A dog ball launcher needs a left outer cover, 30,000 a year, that keeps paws and spray off a mechanism reaching 141 mm from the centre plane. With the datum on the ground under the body's centre (x right, y along the throw, z up), it meets the right cover at x = 0 and the base along a seam that falls from z 84 in the middle to z 61 at x −155, where 2.9 mm screws come up at (−37, ±142, 83) and (−134, 22, 61). Two snap rings grip both covers, one of 209.8 mm bore centred at (0, −38, 264) and sloping 21 deg down to the rear, the other of 110.6 mm bore centred at (0, 164, 172) with its axis rising 14 deg; each has an internal groove 0.8 mm deep. A control strip 38 mm wide, with a flange 4 mm wider on each side, is held half by each cover at (0, −150, 191), leaning back 11 deg.

The mechanism makes the body bulge to 163 mm from the centre plane, wider than at the base seam or the upper ring. A mould drawn upward would lock on that belly, so the shell is drawn sideways, away from the centre plane. It is ABS with a 3 mm wall.

Along the centre seam the outer 1.4 mm of the wall carries on as a lip over the other cover's tongue, with about 2 mm of overlap. Over the body there is no straight gap for spray. On the short neck behind the front ring, covers that met square would leave a 0.3 mm slit straight through the wall at top and bottom. The lip therefore runs on along the neck and 2 mm in under the ring, where the wall is only 2 mm thick and the lip 0.9 mm. The right cover's designer is asked to carry the tongue on to match: 1.4 mm thick along the neck and 0.9 mm under the ring, reaching 2 mm past the centre plane and 0.2 mm clear of the lip. Without that tongue the slit stays open. Three ramped fingers reach 8 mm across the seam and guide the second cover into line.

Three bosses with 2.3 mm pilots take the screws from below. Webs tie them to the wall, and they are hollowed to avoid thick sections.

Half a collar at the top and half a spigot at the front seat the rings. Each half has two barbs 0.8 mm high and about 8.5 mm long round the edge, so a ring can bend between them as it snaps on. Short ribs behind the window trap the control strip's flange.

The model, in FreeCAD:

```python
"""Left shell, built as a right one at +x and mirrored to -x at the end."""

import math
import FreeCAD as App
import Part
from FreeCAD import Vector

X, Y, Z = Vector(1, 0, 0), Vector(0, 1, 0), Vector(0, 0, 1)


def frame(origin, x_dir, z_dir):
    return App.Placement(origin, App.Rotation(x_dir, z_dir.cross(x_dir), z_dir, "ZXY"))


def tilted(y, z, angle):
    """The direction (0, y, z) turned about x."""
    return App.Rotation(X, angle).multVec(Vector(0, y, z))


WALL = 3  # mouldings
RIB = 1.6
GAP = 0.2  # between mouldings
DRAFT = 1
RIB_DRAFT = 0.6
PILOT = 2.3
BOSS_D = 6.5
PILOT_DEPTH = 8.5
LUG_W, LUG_H, LUG_SLOT = 7, 10.5, 3.2
TILT = 21  # of the upper ring
RIM_Y, RIM_Z, RIM_R = -38, 264, 108.5
RIM_DY, RIM_DZ = RIM_R * math.cos(math.radians(TILT)), RIM_R * math.sin(math.radians(TILT))
SKIN = ((-131, 0, 129, 0, 131), (-153, 57, 156, 61, 155), (-159, 113, 162, 132, 163), (-154, 170, 138, 213, 152),
        (RIM_Y - RIM_DY, RIM_Z - RIM_DZ, RIM_Y + RIM_DY, RIM_Z + RIM_DZ, RIM_R))
SEAM_Z, SEAM_R = 84, 510  # the arched seam between shells and base
SEAM_LOW = 61  # its lowest stretch is level, for the shells' gates
REVEAL, LAP = 0.15, 2  # centre seam: half its gap, and its hidden overlap
COLLAR_R, COLLAR_H = 104.8, 2.7  # carries the rim ring
BEAD, BARB_W = 0.8, 6  # each ring snaps over four barbs, one after the other, and bends between them
CATCH = BEAD / math.tan(math.radians(40))  # the catch's rise: at 40 deg the ring strips off its core
SHELL_LUG_L, SHELL_LUGS = 44, ((37, -142, 83), (37, 142, 83))  # screws of the right shell
SIDE_LUG_L, SIDE_LUG_SLOT, SIDE_LUG = 22, 18, (134, 22, SEAM_LOW + GAP)
SIDE_LUG_AT = App.Placement(Vector(*SIDE_LUG), App.Rotation(Z, 180))
FINGER_L, FINGER_T, FINGER_H, FINGER_RAMP = 8, 1.3, 4, 2
LEFT_FINGERS = ((-1, 114), (1, 98), (1, 278))
CORE = frame(Vector(0, RIM_Y, RIM_Z), Vector(-1, 0, 0), tilted(0, 1, TILT))  # the upper ring's place; its z is the ring's axis
MUZZLE_Y, MUZZLE_Z, MUZZLE_TILT = 164, 172, 14
MUZZLE_R = 58
MUZZLE_L = 10
SPIGOT_R = 55.2
FLARE_R, FLARE_Z, FLARE_ANGLE = 11, -8, 52  # the neck's blend into the body
MUZZLE = frame(Vector(0, MUZZLE_Y, MUZZLE_Z), Vector(-1, 0, 0), tilted(1, 0, MUZZLE_TILT))
PANEL = frame(Vector(0, -150, 191), X, tilted(-1, 0, -11))
STRIP_W, STRIP_END, STRIP_TOP, SHOULDER_R = 38, -63, 36, 11
FLANGE_W = 4
FLANGE_T = 1.6
KEEPER_VS = (-42, -8, 8)  # ribs of the shells behind the flange


def placed(shape, place):
    return shape.transformed(place.toMatrix())


def polygon(points):
    """A flat face with these corners."""
    return Part.Face(Part.makePolygon([*points, points[0]]))


def lean(height, angle=DRAFT):
    return height * math.tan(math.radians(angle))


def blade(length, thick, height):
    """A drafted rib whose top edge lies along x at the origin."""
    wires = []
    for z, grow in ((-height, lean(height, RIB_DRAFT)), (0, 0)):
        a, b = length / 2 + grow, thick / 2 + grow
        corners = [Vector(-a, -b, z), Vector(a, -b, z), Vector(a, b, z), Vector(-a, b, z)]
        wires.append(Part.makePolygon([*corners, corners[0]]))
    return Part.makeLoft(wires, True, True)


def turned(*points):
    """The solid of revolution about z of an outline of (r, z) points."""
    return polygon([Vector(r, 0, z) for r, z in points]).revolve(Vector(0, 0, 0), Z, 360)


def row_at(rows, t):
    """The section at t (0 to 1) on the smooth curve through the rows: rear point, front point, half width."""
    n = len(rows) - 1
    weights = [math.prod((t * n - j) / (i - j) for j in range(n + 1) if j != i) for i in range(n + 1)]
    y0, z0, y1, z1, half = (sum(w * v for w, v in zip(weights, column)) for column in zip(*rows))
    return Vector(0, y0, z0), Vector(0, y1, z1), half


def hull(rows, inset=0, sections=7, points=20):
    """A smooth body lofted through elliptical sections; inset moves its surface inward."""
    wires = []
    turns = [2 * math.pi * k / points for k in range(points + 1)]
    for t in (k / (sections - 1) for k in range(sections)):
        rear, front, half = row_at(rows, t)
        d_rear, d_front, d_half = (b - a for a, b in zip(row_at(rows, t - 0.01), row_at(rows, t + 0.01)))
        along = (front - rear).normalize()
        normal = X.cross(along)
        rear = rear + along * (inset * d_rear.Length / abs(d_rear.dot(normal)))
        front = front - along * (inset * d_front.Length / abs(d_front.dot(normal)))
        half -= inset * math.hypot(1, 2 * d_half / (d_rear + d_front).dot(normal))
        centre, reach = (rear + front) * 0.5, (rear - front) * 0.5
        ring = [centre + reach * math.sin(a) - Vector(half * math.cos(a), 0, 0) for a in turns[:-1]]
        curve = Part.BSplineCurve()
        curve.interpolate(Points=[*ring, ring[0]], Parameters=turns)
        wires.append(Part.Wire([curve.toShape()]))
    return Part.makeLoft(wires, True, False, False, 8)


def on_skin(start, way, inset=0):
    """Where a ray from inside the body meets the skin."""
    ray = Part.makeLine(start, start + way * 300)
    hits = ray.common(hull(SKIN, inset)).Vertexes
    return max((hit.Point for hit in hits), key=lambda point: point.dot(way))


def panel_depth(x, v, inset=0):
    """The skin's height over the PANEL plane."""
    point = on_skin(PANEL.multVec(Vector(x, v, -30)), PANEL.Rotation.multVec(Z), inset)
    return PANEL.inverse().multVec(point).z


def seam_height(x):
    return max(SEAM_Z - SEAM_R + math.sqrt(SEAM_R ** 2 - x ** 2), SEAM_LOW)


def under_seam(lift=0):
    """All that lies below the seam between shells and base."""
    arch = Part.makeCylinder(SEAM_R, 500, Vector(0, -250, SEAM_Z + lift - SEAM_R), Y)
    return arch.fuse(Part.makeBox(500, 500, 100, Vector(-250, -250, SEAM_LOW + lift - 100)))


def under_plane(origin, angle):
    """A large block below a plane through origin, tilted about y."""
    block = Part.makeBox(400, 400, 100, Vector(-200, -200, -100))
    return placed(block, App.Placement(origin, App.Rotation(Y, angle)))


def lug(length):
    """A block for a screw from below at the origin; it reaches back along -x to its wall."""
    half, root = LUG_W / 2, LUG_W / 2 + lean(length)
    sides = Part.makePolygon([Vector(0, half, 0), Vector(-length, root, 0), Vector(-length, -root, 0), Vector(0, -half, 0)])
    nose = Part.Arc(Vector(0, -half, 0), Vector(half, 0, 0), Vector(0, half, 0)).toShape()
    block = Part.Face(Part.Wire([nose, sides])).extrude(Vector(0, 0, 2 * LUG_H))
    return block.common(under_plane(Vector(0, 0, LUG_H), DRAFT))


def lug_cores(reach):
    """The pilot hole of a lug, and the slot that hollows it as far back as reach."""
    slot = blade(reach - BOSS_D / 2, LUG_SLOT, PILOT_DEPTH)
    slot.translate(Vector(-(reach + BOSS_D / 2) / 2, 0, PILOT_DEPTH))
    return Part.makeCylinder(PILOT / 2, PILOT_DEPTH).fuse(slot)


def snout(inset, tip):
    """The flared neck under the muzzle ring; tip carries its outline on to the axis."""
    def on_flare(angle):
        a = math.radians(angle)
        return Vector(MUZZLE_R + FLARE_R - 0.5 + (FLARE_R + inset) * math.cos(a), 0, FLARE_Z + (FLARE_R + inset) * math.sin(a))

    start, end = 180 + 12 + 5 * inset, 180 + FLARE_ANGLE
    flare = Part.Arc(on_flare(start), on_flare((start + end) / 2), on_flare(end)).toShape()
    hem = on_flare(end) + Vector(-math.sin(math.radians(end)), 0, math.cos(math.radians(end))) * 28
    rest = Part.makePolygon([on_flare(end), hem, Vector(MUZZLE_R, 0, -60 - inset), Vector(0, 0, -60 - inset),
                             *[Vector(r, 0, z) for r, z in tip], on_flare(start)])
    form = Part.Face(Part.Wire([flare, rest])).revolve(Vector(0, 0, 0), Z, 360)
    return placed(form, MUZZLE)


def strip_window(grow=GAP):
    """The opening for the control strip, its half at +x."""
    half, foot = STRIP_W / 2 + grow, STRIP_END + STRIP_W / 2
    flare, waist = STRIP_W / 2 + SHOULDER_R, STRIP_TOP - SHOULDER_R + 2

    def on_arc(x, y, r, angle):
        return Vector(x + r * math.cos(math.radians(angle)), y + r * math.sin(math.radians(angle)), -20)

    low, side = Vector(0, foot - half, -20), Vector(half, foot, -20)
    neck, brow = Vector(half, waist, -20), on_arc(flare, waist, SHOULDER_R - grow, 110)
    outline = Part.Wire([
        Part.Arc(low, on_arc(0, foot, half, -45), side).toShape(),
        Part.makeLine(side, neck),
        Part.Arc(neck, on_arc(flare, waist, SHOULDER_R - grow, 145), brow).toShape(),
        Part.makePolygon([brow, Vector(brow.x + 1, STRIP_TOP + 12, -20), Vector(0, STRIP_TOP + 12, -20), low]),
    ])
    return placed(Part.Face(outline).extrude(Vector(0, 0, 100)), PANEL)


def barbs(r, foot, land, top):
    """Four barbs round a seat of radius r: the catch rises from foot, and the lead-in runs from land to top."""
    bars = [Part.makeBox(2 * r, BARB_W, 30, Vector(-r, s * r * math.sin(math.pi / 4) - BARB_W / 2, -15)) for s in (1, -1)]
    ring = turned((r - 1, foot - CATCH / 4), (r - BEAD / 4, foot - CATCH / 4), (r + BEAD, foot + CATCH), (r + BEAD, land), (r - 0.2, top), (r - 1, top))
    return ring.common(bars[0].fuse(bars[1]))


def lug_pocket(x, y, z, depth=PILOT_DEPTH + 1):
    """The hollow under the roof of a shell's lug; its outline follows the inside of the shell's lower edge."""
    way = Vector(0, math.copysign(1, y), 0)
    edge = [on_skin(Vector(px, 0, seam_height(px)), way, WALL + 0.3) for px in (x, x + SHELL_LUG_L / 2, x + SHELL_LUG_L)]
    first, middle, last = [Vector(point.x, point.y, z + PILOT_DEPTH) for point in edge]
    top = Part.Wire([Part.Arc(first, middle, last).toShape(),
                     Part.makePolygon([last, Vector(x, last.y, z + PILOT_DEPTH), first])])
    bottom = top.makeOffset2D(lean(depth, RIB_DRAFT), 2).Wires[0]
    bottom.translate(Vector(0, 0, -depth))
    return Part.makeLoft([top, bottom], True, True)


def shell_lug(x, y, z):
    """A boss for a screw from below, tied to the wall by a web and a roof."""
    out, inner = math.copysign(1, y), abs(y) - LUG_W / 2
    at = Vector(x, y, z)
    tie = polygon([Vector(x - RIB, out * inner, z), Vector(x + SHELL_LUG_L, out * (inner - lean(SHELL_LUG_L)), z),
                   Vector(x + SHELL_LUG_L, out * 170, z), Vector(x - RIB, out * 170, z)]).extrude(Vector(0, 0, LUG_H))
    tie = tie.common(under_plane(Vector(x - RIB, y, z + LUG_H - 0.6), -RIB_DRAFT))
    tie = tie.cut(lug_pocket(x, y, z))
    boss = Part.makeCone(BOSS_D / 2, BOSS_D / 2 + 0.1, LUG_H - 1, at)
    boss.rotate(at, Z, 105)  # hides the cone's seam in the web
    return tie.fuse(boss).cut(Part.makeCylinder(PILOT / 2, PILOT_DEPTH - 0.5, at))


def fingers(places, lap):
    """Ribs on the inside of the right shell that reach across the seam, behind the other shell's wall, which begins at x = lap."""
    ribs = []
    for side, z in places:
        below, root, above = (on_skin(Vector(0, 0, z + step), Vector(0, side, 0), WALL) for step in (-1, 0, 1))
        outward = (above - below).cross(Vector(side, 0, 0)).normalize()
        rib = blade(FINGER_H + 2, FINGER_T, FINGER_L + 38)
        rib.translate(Vector(1 - FINGER_H / 2, 0, FINGER_L))
        relief = [(-GAP, -lap), (3, -lap), (3, FINGER_L + 1), (-GAP - FINGER_RAMP, FINGER_L + 1), (-GAP - 0.1, LAP + 1)]
        rib = rib.cut(polygon([Vector(u, -FINGER_T, w) for u, w in relief]).extrude(Vector(0, 2 * FINGER_T, 0)))
        ribs.append(placed(rib, frame(root, outward, Vector(-1, 0, 0))))
    return ribs[0].multiFuse(ribs[1:]).common(hull(SKIN, WALL - 0.8))


fittings = [shell_lug(*place) for place in SHELL_LUGS]
fittings.append(placed(lug(SIDE_LUG_L), SIDE_LUG_AT))
for v in KEEPER_VS:
    seat = panel_depth(STRIP_W / 2 + FLANGE_W, v, WALL + GAP + FLANGE_T) - GAP
    sideways = App.Rotation(Y, -90)
    fittings.append(placed(blade(4, 1.2, 40), PANEL * App.Placement(Vector(STRIP_W / 2 + 1, v, seat - 2), sideways)))
    fittings.append(placed(blade(6, 1, 25), PANEL * App.Placement(Vector(STRIP_W / 2 + FLANGE_W + 0.5, v, seat + 2), sideways)))
fittings = fittings[0].multiFuse(fittings[1:]).common(hull(SKIN, WALL / 2))

shell = hull(SKIN)
# the neck ends in a spigot with barbs for the muzzle ring
shell = shell.fuse(snout(0, [(0, -1), (SPIGOT_R - 0.6, -3.4), (SPIGOT_R, -4.3), (SPIGOT_R, -MUZZLE_L - 0.1)]))
shell = shell.fuse(placed(barbs(SPIGOT_R, -7.1, -5.8, -4.2), MUZZLE))
shell = shell.cut(hull(SKIN, WALL))
shell = shell.cut(snout(WALL, [(0, 0), (SPIGOT_R - 2, 0), (SPIGOT_R - 2, -12)]))
# collar and barbs for the rim ring
collar = turned((COLLAR_R - 2, -1.2), (RIM_R + 0.3, -3.6), (RIM_R - 1, -0.1), (COLLAR_R, 0.1), (COLLAR_R, COLLAR_H - 0.2),
                (COLLAR_R - 0.3, COLLAR_H), (COLLAR_R - 2, COLLAR_H - 0.2))
shell = shell.fuse(placed(collar, CORE))
shell = shell.fuse(placed(barbs(COLLAR_R, 0.45, 1.7, COLLAR_H - 0.1), CORE))
shell = shell.common(Part.makeBox(300, 600, 700, Vector(REVEAL, -300, -200)))
shell = shell.cut(under_seam(GAP))
shell = shell.cut(strip_window())
shell = shell.fuse(fittings)
shell = shell.cut(placed(lug_cores(SIDE_LUG_SLOT), SIDE_LUG_AT))

rebate = hull(SKIN, WALL / 2 - GAP / 2)
# the lap runs on along the neck and 2 mm in under the muzzle ring, where lip and tongue share the spigot's thinner wall
rebate = rebate.fuse(snout(WALL / 2 - GAP / 2, [(0, 2 - MUZZLE_L), (SPIGOT_R - 0.9, 2 - MUZZLE_L), (SPIGOT_R - 0.9, -MUZZLE_L - 1)]))
rebate = rebate.common(Part.makeBox(2 * (LAP + GAP), 500, 700, Vector(-LAP - GAP, -250, -350)))

shell = shell.cut(rebate)
shell = shell.fuse(fingers(LEFT_FINGERS, LAP + 2 * GAP)).removeSplitter()

result = shell.mirror(Vector(0, 0, 0), X)
Part.show(result)
```
